The owner of a pool robot lifts the leaf basket out by a swinging handle. It lies flat under the lid until it is needed.

Datum: the pivot line across the basket; forward and up are positive. At that height the basket is 216 wide inside, and its 2.2 mm walls have 3.3 mm holes on the line. Two ribs on the walls, 50 forward, have their tops at -8; the handle rests there. The basket's front wall is 124 forward, and the lid's underside is 14 above the line at the front corners. Two posts under the lid, 76 forward, come down to 7.3 above the line and reach 4 mm in from the side walls.

The handle must swing up and over to the back, and leave the basket's middle open for emptying. Full and dripping, the basket weighs about 2 kg; with a jerk allow 40 N. Splashes and chlorine, mostly in shade. 20,000 a year.

The handle is a flat bail, 214.6 mm wide, which leaves 0.7 mm to each wall. It reaches 111 mm forward and fills the height from -8 to +5, so it lies on the ribs and 2.3 mm under the lid's posts. The middle is open, with arms 10 mm wide.

The grip is 40 mm deep, enough for a hand. When lifted, the handle stands upright and this depth carries the load. With 40 N at mid-span, 40 x 205 / 4 over 667 mm³ for the 2.5 mm skin alone is 3 MPa. ABS is ample, and the lid keeps most of the sun off.

Solid, it would be 13 mm thick and would sink in the mould. Pockets from below leave the skin and ribs, with a smooth top for the hand. Left solid round the pins, the arms' ends would be 6.5 mm thick under the hole, and could sink there. So each has a small pocket of its own from below, 4.6 mm across the arm, 3.5 mm along it and 4 mm deep, which leaves about 2.5 mm under the hole and round the pocket.

Each arm has a blind hole, 2.95 mm wide and 8.6 mm deep, for a grooved stainless pin, 3 x 12 mm with a round head. The pin grips in the handle and turns in the basket's looser hole.

The model, in FreeCAD:

```python
"""Handle."""

import math
import FreeCAD as App
import Part
from FreeCAD import Vector

SIDES = (1, -1)  # starboard, port
WALL = 2.5
DRAFT = 1.0
PIN = 3.0
HANDLE_PIN_IN = 8.6
HANDLE_Y, HANDLE_Z, HANDLE_X, GRIP_Y0, GRIP_Y1 = 22, 205, 107.3, 93, 133
REST_Z = 197


def lean(length, draft=DRAFT):
    return length * math.tan(math.radians(draft))


def cone(at, d, length, draft=DRAFT):
    """d across at the start, and widening along its way by the draft."""
    return Part.makeCone(d / 2, d / 2 + lean(length, draft), length, Vector(*at))


def rounded(at, w, h, r):
    x, y, z = at
    a, b = w / 2, h / 2
    up = Vector(0, 0, 1)

    def line(x0, y0, x1, y1):
        return Part.makeLine(Vector(x + x0, y + y0, z), Vector(x + x1, y + y1, z))

    def corner(cx, cy, start):
        return Part.makeCircle(r, Vector(x + cx, y + cy, z), up, start, start + 90)

    return Part.Wire([
        line(r - a, -b, a - r, -b),
        corner(a - r, r - b, 270),
        line(a, r - b, a, b - r),
        corner(a - r, b - r, 0),
        line(a - r, b, r - a, b),
        corner(r - a, b - r, 90),
        line(-a, b - r, -a, r - b),
        corner(r - a, r - b, 180),
    ])


def taper(at, w, h, r, length, draft=DRAFT):
    """A rounded bar, w by h at the start, that widens along its way by the draft."""
    g = lean(length, draft)
    x, y, z = at
    start = rounded(at, w, h, r)
    end = rounded((x, y, z + length), w + 2 * g, h + 2 * g, r + g)
    return Part.makeLoft([start, end], True, True)


def both(*shapes):
    """Starboard features together with their port twins."""
    return [*shapes, *(s.mirror(Vector(0, 0, 0), Vector(1, 0, 0)) for s in shapes)]


def handle_blank():
    """A bail of channel section, lying forward; it folds back as far as the basket's rim. Its origin is on the pivot."""
    reach, grip, low = GRIP_Y1 - HANDLE_Y, GRIP_Y1 - GRIP_Y0, REST_Z - HANDLE_Z
    high, deep = 5 - low, 5 - low - WALL
    # only the front edge of its grip shows, through a slot in the lid
    blank = taper((0, (reach - 4.5) / 2, low), 2 * HANDLE_X, reach + 4.5, 3, high, -DRAFT)
    blank = blank.cut(taper((0, reach - grip - 50, low), 2 * HANDLE_X - 20, 100, 10, high, DRAFT))
    blank = blank.cut([taper((x, reach - grip / 2 + s * 9.1, low), 51, 15.8, 2, deep, -DRAFT)
                       for x in (-79.5, -26.5, 26.5, 79.5) for s in SIDES])
    blank = blank.cut(both(
        taper((HANDLE_X - 5, 37.5, low), 4.6, 67, 1, deep, -DRAFT),
        cone((HANDLE_X - 10.4, reach - grip - 0.7, low), 3.3, deep, -DRAFT),
    ))
    # under the pins, so that the arms' ends don't sink
    return blank.cut(both(taper((HANDLE_X - 5, -0.25, low), 4.6, 3.5, 1, 4, -DRAFT)))


def pin_slides(x, length, d):
    return both(Part.makeCylinder(d / 2, length + 45, Vector(x - length, 0, 0), Vector(1, 0, 0)))


def handle_slides():
    return pin_slides(HANDLE_X, HANDLE_PIN_IN, PIN - 0.05)  # the pins bottom with their heads 0.4 off the basket


blank = handle_blank()
slides = handle_slides()

result = blank.cut(slides)
Part.show(result)
```
